This part is the chassis of a robot's left hand, which lifts 15 kg. The datum is the face of a wrist sensor, 40 mm across, with four M3 threads on a 32 mm circle and a cable from its middle.

Four fingers, 16 mm wide and 20.5 mm apart, hinge on one 3 mm pin, 92 mm beyond the datum. The thumb's base, 16 mm high, turns on a 3 mm pin that runs along the hand, centred 30 mm beyond the datum, 26 mm to the gripping side and 32 mm toward the index finger. Six drives, each 12 mm thick, 16 wide and 32 long, pull the fingers and thumb by 0.8 mm ropes with up to 240 N. They and a flat controller are fitted from the back, which a separate lid closes. Two 2.9 mm tapping screws hold the lid: one 42 mm beyond the datum and 30 mm toward the index finger, the other 36 mm beyond it and 30 mm toward the little finger. The ropes meet each knuckle 5 mm to either side of its pin, and two more ropes a finger are anchored in the hand. 100 a year.

The palm needs a cavity, knuckles and a dozen small rope holes in one light body. Printed PA12 gives all of that without tools, which suits 100 a year, and it is tough enough for knocks.

The back is open, so drives and controller drop in. The drives lie on a flat floor, and the four finger drives push against a ledge 4 mm high: 240 N on 4 × 10 mm is 6 MPa, and 11 MPa at the middle finger's drive, where a wrist screw's channel takes 18 of the 40 mm². PA12 bears both, so the adhesive needn't carry the ropes' pull. The index finger's drive is 32 mm long, and so would be its place between the ledge and an 8 mm post for a lid screw. Both posts are therefore 7 mm across, which gives the drive 0.5 mm of play.

Five lugs, 4 mm thick, stand between and beside the fingers and leave 0.25 mm on each side. Their holes are 2.9 mm, so the 3 mm pin is pressed in and can be driven out to change ropes. Two more lugs hold the thumb. At each finger, two 3 mm holes lead the drive's ropes to the knuckle, and a 2 mm hole holds the knots of the anchored ones.

The wrist screws sit deep inside, so 6 mm channels run the length of the hand for the heads and the driver of the two on the gripping side. Two more on the back's side would pierce the end wall at the knuckles and cut away about half of the 2 mm anchor holes of the middle and ring fingers, so these knots would pull through. The two screws there have no channels: they are turned with a hex key from the open back, before the drives go in.

The part in FreeCAD (millimetres):

```python
"""Left palm. The origin is the wrist, and the sensor's face, the datum, is at z = -36. The fingers point to -Z, the gripping side is -X, and the index finger lies toward -Y."""

import math
import FreeCAD as App
import Part
from FreeCAD import Vector

CLEARANCE = {3: 3.4}
X, Y, Z = Vector(1, 0, 0), Vector(0, 1, 0), Vector(0, 0, 1)
BOTH = (1, -1)


def polar(r, degrees):
    return r * math.cos(math.radians(degrees)), r * math.sin(math.radians(degrees))


def bolt_circle(d, count, start=0):
    return [polar(d / 2, start + 360 * k / count) for k in range(count)]


def spot(axis, uv, level):
    """(u, v) are (y, z) along X, (x, z) along Y and (x, y) along Z."""
    u, v = uv
    return Vector(level, u, v) if axis == X else Vector(u, level, v) if axis == Y else Vector(u, v, level)


def lobes(axis, circles, start, end):
    """A solid along an axis, wrapped anticlockwise round circles (u, v, r); an r of 0 is a corner."""
    def rim(circle, turn):
        u, v, r = circle
        return spot(axis, (u + r * math.cos(turn), v + r * math.sin(turn)), start)

    following = [*circles[1:], circles[0]]
    turns = [math.atan2(v1 - v0, u1 - u0) - math.acos((r0 - r1) / math.hypot(u1 - u0, v1 - v0))
             for (u0, v0, r0), (u1, v1, r1) in zip(circles, following)]
    edges = []
    for k, circle in enumerate(circles):
        if circle[2]:
            middle = turns[k - 1] + (turns[k] - turns[k - 1]) % (2 * math.pi) / 2
            edges.append(Part.Arc(rim(circle, turns[k - 1]), rim(circle, middle), rim(circle, turns[k])).toShape())
        edges.append(Part.LineSegment(rim(circle, turns[k]), rim(following[k], turns[k])).toShape())
    return Part.Face(Part.Wire(edges)).extrude(axis * (end - start))


def block(x0, x1, y0, y1, z0, z1):
    return Part.makeBox(x1 - x0, y1 - y0, z1 - z0, Vector(x0, y0, z0))


def posts(axis, places, d, start, end):
    """Round bosses along an axis."""
    way = axis * math.copysign(1, end - start)
    return [Part.makeCylinder(d / 2, abs(end - start), spot(axis, p, start), way) for p in places]


CREST = math.tan(math.radians(2.5))  # each half leaves its widest line with this draft


def spline(points, ways):
    """A cubic curve through points at parameters 0, 1, 2..., with the given derivatives at its two ends."""
    count = len(points) - 2
    first, last = points[0] + ways[0] / 3, points[-1] - ways[1] / 3
    weights = [3.5] + [4.0] * (count - 2) + [3.5]
    sums = [p * 6 for p in points[1:-1]]
    sums[0] = sums[0] - first * 1.5
    sums[-1] = sums[-1] - last * 1.5
    for k in range(1, count):
        sums[k] = sums[k] - sums[k - 1] / weights[k - 1]
        weights[k] -= 1 / weights[k - 1]
    inner = [sums[-1] / weights[-1]]
    for k in range(count - 2, -1, -1):
        inner.append((sums[k] - inner[-1]) / weights[k])
    curve = Part.BSplineCurve()
    curve.buildFromPolesMultsKnots([points[0], first, *inner[::-1], last, points[-1]],
                                   [4] + [1] * count + [4], [float(k) for k in range(count + 2)], False, 3)
    return curve.toShape()


def section(z, x0, x1, y0, y1, n, mid):
    """The outline at z: x0 to x1 wide at y = mid, y0 to y1 high. n: 2 is an ellipse, 6 nearly square."""
    x, half, edges = (x0 + x1) / 2, (x1 - x0) / 2, []
    for high in (y1 - mid, y0 - mid):
        fine = []
        for k in range(401):
            t = k * math.pi / 400
            r = math.sin(t) ** (2 / n) if 0 < k < 400 else 0
            across = math.copysign(abs(math.cos(t)) ** (2 / n), math.cos(t))
            fine.append(Vector(x + (half - CREST * abs(high) * r) * across, mid + high * r, z))
        run = [0]
        for a, b in zip(fine, fine[1:]):
            run.append(run[-1] + (b - a).Length)
        points, i = [fine[0]], 0
        for k in range(1, 12):
            s = run[-1] * k / 12
            while run[i + 1] <= s:
                i += 1
            points.append(fine[i] + (fine[i + 1] - fine[i]) * ((s - run[i]) / (run[i + 1] - run[i])))
        points.append(fine[-1])
        ways = [Vector(-CREST, math.copysign(1, way * high), 0) * (run[-1] / 12) for way in BOTH]
        edges.append(spline(points, ways))
    return Part.Wire(edges)


def even(rows, count=14):
    """Rows at even steps, on curves that pass through the given ones and never overshoot them."""
    steps = [math.hypot(b[0] - a[0], max(abs(v - u) for u, v in zip(a[1:5], b[1:5]))) for a, b in zip(rows, rows[1:])]
    rates = [[(v - u) / h for u, v in zip(a, b)] for a, b, h in zip(rows, rows[1:], steps)]
    slopes = [rates[0], *([2 * p * q / (p + q) if p * q > 0 else 0 for p, q in zip(a, b)] for a, b in zip(rates, rates[1:])), rates[-1]]
    out = []
    for i in range(count):
        s, k = i * sum(steps) / (count - 1), 0
        while k < len(steps) - 1 and s > steps[k]:
            s, k = s - steps[k], k + 1
        t, h = s / steps[k], steps[k]
        out.append([(1 + 2 * t) * (1 - t) ** 2 * a + t * (1 - t) ** 2 * h * p + t * t * (3 - 2 * t) * b + t * t * (t - 1) * h * q
                    for a, b, p, q in zip(rows[k], rows[k + 1], slopes[k], slopes[k + 1])])
    return out


def body(rows, wall=0.0):
    """A smooth solid through rows. With a wall: the closed room inside it."""
    rows = even([(*r, (r[3] + r[4]) / 2) for r in rows])
    if wall:
        near = [(rows[max(k - 1, 0)], rows[min(k + 1, len(rows) - 1)]) for k in range(len(rows))]
        rows = [[r[0], *(r[i] + wall * min(math.hypot(1, (b[i] - a[i]) / (b[0] - a[0])), 5) * (1 if i % 2 else -1) for i in range(1, 5)), *r[5:]]
                for r, (a, b) in zip(rows, near)]
        for way in BOTH:
            rows = rows[::way]
            end = rows[0][0] + way * wall
            k = next(k for k, r in enumerate(rows) if k and way * (r[0] - end) > 1)
            t = (end - rows[k - 1][0]) / (rows[k][0] - rows[k - 1][0])
            rows = [[u + t * (v - u) for u, v in zip(rows[k - 1], rows[k])], *rows[k:]][::way]
        rows = even(rows)
    return Part.makeLoft([section(*r) for r in rows], True, False, False, 8)


HAND_SENSOR = 12
WRIST_BASE = -24
HAND_SENSOR_SCREWS = bolt_circle(32, 4, 45)
PALM_TOP = WRIST_BASE - HAND_SENSOR
KNUCKLE_Z = -128
FINGER_PITCH = 20.5
FINGER_Y = [(k - 1.5) * FINGER_PITCH for k in range(4)]
FINGER_HALF = 8
FINGER_R = 8
PIN_SEAT = 2.9
TENDON_R = 5
FINGER_ANCHOR = 8.5
THUMB_AT = (-26, -32)
THUMB_Z = -66
PALM_ROWS = ((-119, -17, 16, -43, 43, 5), (-95, -18, 17, -44, 44, 4.5), (-66, -18, 19, -38, 37, 4.2), (PALM_TOP, -20, 20, -23, 23, 3.4))
PALM_SPLIT = 5
FINGER_DRIVE_Z = -108
DRIVE_X = -6
HAND_SCREWS = [(-30, -78), (30, -72)]


def hand_hollow():
    room = body(PALM_ROWS, 2)
    room = room.cut(block(-30, DRIVE_X - 6, -50, 50, -130, PALM_TOP - 10))
    room = room.cut(block(-30, DRIVE_X - 2, -50, 50, -130, FINGER_DRIVE_Z - 6))  # this ledge takes the ropes' pull on the motors
    room = room.cut(block(-30, 30, -50, 50, PALM_TOP - 3, PALM_TOP))
    room = room.cut(posts(X, HAND_SCREWS, 7, -30, 30))  # the lid screws' posts; the index finger's drive has 0.5 of play beside one
    return body(PALM_ROWS).cut(room)


def make_palm():
    part = hand_hollow()
    part = part.cut(block(PALM_SPLIT, 30, -50, 50, -115, PALM_TOP - 8))
    for k in range(5):
        y, half = (k - 2) * FINGER_PITCH, FINGER_PITCH / 2 - FINGER_HALF - 0.25
        part = part.fuse(lobes(Y, [(0, KNUCKLE_Z, 6), (6, -118, 0), (-8, -118, 0)], y - half, y + half))
    for s in BOTH:
        part = part.fuse(lobes(Z, [(*THUMB_AT, 6), (-13, -27, 0), (-15, -12, 0)], THUMB_Z + s * (FINGER_R + 0.25), THUMB_Z + s * (FINGER_R + 4.5)))
    for holes in (
        posts(Y, [(0, KNUCKLE_Z)], PIN_SEAT, -50, 50),
        posts(Z, [THUMB_AT], PIN_SEAT, THUMB_Z - 15, THUMB_Z + 15),
        posts(Z, [(s * TENDON_R, y) for s in BOTH for y in FINGER_Y], 3, -120, -114),
        posts(Z, [(FINGER_ANCHOR, y) for y in FINGER_Y], 2, -120, -116),
        posts(X, [(-20, THUMB_Z)], 11, -25, DRIVE_X - 5),
        posts(Z, HAND_SENSOR_SCREWS, CLEARANCE[3], PALM_TOP, PALM_TOP - 4),
        posts(Z, [p for p in HAND_SENSOR_SCREWS if p[0] < 0], 6, PALM_TOP - 3, -120),  # for the gripping side's screws and their driver; the others are turned from the open back
        posts(Z, [(2, 0)], 9, PALM_TOP, PALM_TOP - 4),
        posts(X, HAND_SCREWS, 2.3, PALM_SPLIT, PALM_SPLIT - 9),
    ):
        part = part.cut(holes)
    return part


result = make_palm()
Part.show(result)
```
